A steel guide tube, Ø25 and 622 mm long, leads cables through the hollow roll joint of a robot's wrist and turns with the wrist. This piece carries the tube's front end, which lies 14 mm ahead of the joint's output face; a bearing bush guides the other end. The wrist fork, bolted to that face, has a pocket Ø60 and 6 mm deep for the piece and a Ø54 hole beyond it, while the joint's fast input shaft, Ø44, stands 1 mm proud of the face, turns at up to 3,000 rpm and must not be touched. The tube weighs 0.54 kg, and 400 pieces are wanted each year.

Half the tube's weight is under 3 N, so shape matters here and strength doesn't. The piece is turned from aluminium bar.

A disc of Ø59.96, 5.9 mm thick, sits in the pocket. Bolting on the fork traps it against the output face, so it needs no screws of its own. Its rim centres the tube. A disc drawn at the pocket's full 6 mm would hold the fork off the output face if it came out any thicker. The thickness is therefore 5.9 mm, +0/−0.05, which suits even a pocket 0.1 mm too shallow; a film of sealant in the pocket takes up the slack.

A hub of Ø32 continues through the Ø54 hole to 14 mm, level with the tube's end. The bore is Ø25.1, which leaves a thin film for adhesive over 11.5 mm of length.

The spinning shaft sets the back face. A relief of Ø48, 2 mm deep, clears it by 2 mm all round and 1 mm at its end. The bore's inner edge is opened a little, so that the tube finds its way in.

CAD program (build123d, mm):

```python
"""Guide holder."""

from collections import namedtuple
from build123d import *

PLAY, WIDE_PLAY = 0.04, 0.1  # on diameter: of the disc in its pocket; of the tube in its bore, for adhesive
Wave = namedtuple("Wave", "flange thick body depth top circle screw output out bolt_circle bolt bolts thread shaft ratio hollow", defaults=[None])
Hollow = namedtuple("Hollow", "bore end d circle screw")  # the input shaft, which runs right through, and its tapped end
WAVE_4 = Wave(147, 11, 115, 32.5, 20, 132, 5, 97, 25, 72, 5, range(15, 360, 30), 7.5, 44, 50, Hollow(36, -39.5, 54, 45, 4))
GUIDE_D = 25
HOLDER_D, HOLDER_THICK, HOLDER_HUB, HOLDER_LENGTH = 60, 6, 32, 14  # carries the guide tube in the fork
HOLDER_DISC = HOLDER_THICK - 0.1  # the disc's thickness, +0/-0.05, in a pocket HOLDER_THICK deep, so that the fork seats on the output face
SHAFT_RELIEF = (4, 2)  # round and beyond the end of a hollow input shaft


def turned(profile):
    """A solid of revolution about z from (r, z) points; a third number rounds that corner."""
    with BuildPart() as part:
        with BuildSketch(Plane.XZ) as sketch:
            Polygon(*(point[:2] for point in profile), align=None)
            for r, z, radius in (point for point in profile if len(point) == 3):
                fillet(sketch.vertices().sort_by_distance((r, z, 0))[0], radius)
        revolve(axis=Axis.Z)
    return part.part


HOLDER_OUTSIDE = [((HOLDER_D - PLAY) / 2, 0), ((HOLDER_D - PLAY) / 2, HOLDER_DISC - 0.5), (HOLDER_D / 2 - 0.5, HOLDER_DISC), (HOLDER_HUB / 2, HOLDER_DISC), (HOLDER_HUB / 2, HOLDER_LENGTH)]
HOLDER_INSIDE = [((GUIDE_D + WIDE_PLAY) / 2, HOLDER_LENGTH), ((GUIDE_D + WIDE_PLAY) / 2, SHAFT_RELIEF[1] + 0.5), (GUIDE_D / 2 + 0.55, SHAFT_RELIEF[1]),
                 ((WAVE_4.shaft + SHAFT_RELIEF[0]) / 2, SHAFT_RELIEF[1]), ((WAVE_4.shaft + SHAFT_RELIEF[0]) / 2, 0)]

with BuildPart() as holder:
    add(turned(HOLDER_OUTSIDE + HOLDER_INSIDE))

result = holder.part
```
